One corner of the robot's rear bay needs an upright: the front right one, under the top deck. A 0.7 kg cube rides on that deck close by, so the load is small, but the corner must not twist or rattle.

The upright stands on a frame tube whose top is 100 mm above the floor and ends under a beam at 363 mm. Both are 20 mm deep, with their front faces in one plane. A flat strap on that plane ties each end to its neighbour. The strap's two rivets in the upright are 4 mm, 14 mm apart across it and 15 mm from its end. The back cannot be reached while riveting. A stick-on light bar, 90 x 16 mm, goes on the outward side. Two a year.

Blind rivets from the front need a thin wall with space behind it, so the post is box tube: 6063 with 1.5 mm walls, sawn to 263 mm, drilled in a jig and anodised.

The strap's rivets set its width. They sit 7 mm either side of centre, so the edge of a 4.1 mm hole is 9.05 mm out. A 20 mm wide tube is hollow only to 8.5 mm, and the holes would run into its side walls. At 30 mm wide there is room for the rivets to form, and each pair resists twisting.

The depth is 20 mm, level with the tubes above and below. That also gives the 16 mm light bar a flat side to stick to. The four holes pass the front wall only, and the other faces stay closed.

CAD program (OpenSCAD, mm):

```openscad
// Front post, drawn lying on its front face, z = 0: x runs up the post from its foot, which stands 100 mm above the floor.

$fn = 96;

RIVET_HOLE = 4.1;  // for ISO 15977 blind rivets, 4 mm
FRAME_Z = 80;  // underside of the tubes
TUBE = 20;
TUBE_WALL = 1.5;
FRAME_TOP = FRAME_Z + TUBE;
MAIN_W = 30;
BAY_TOP = 383;  // underside of the top deck
BAY_STRAP = [14, 25];
SIDES = [1, -1];
eps = 0.01;

// A length of box tube along x, standing on z = 0, with rivet holes in its lower wall.
module box_tube(length, width = TUBE, under = []) {
    difference() {
        rotate([90, 0, 90])
            linear_extrude(length)
                translate([0, TUBE / 2])
                    difference() {
                        square([width, TUBE], center = true);
                        square([width - 2 * TUBE_WALL, TUBE - 2 * TUBE_WALL], center = true);
                    }
        for (p = under)
            translate([p[0], p[1], -eps])
                cylinder(d = RIVET_HOLE, h = TUBE_WALL + 2 * eps);
    }
}

STRAP_REACH = BAY_STRAP[1] - TUBE / 2;  // from a post's end to its strap's rivets

length = BAY_TOP - TUBE - FRAME_TOP;

box_tube(length, MAIN_W, under = [for (s = [STRAP_REACH, length - STRAP_REACH], side = SIDES) [s, side * BAY_STRAP[0] / 2]]);
```
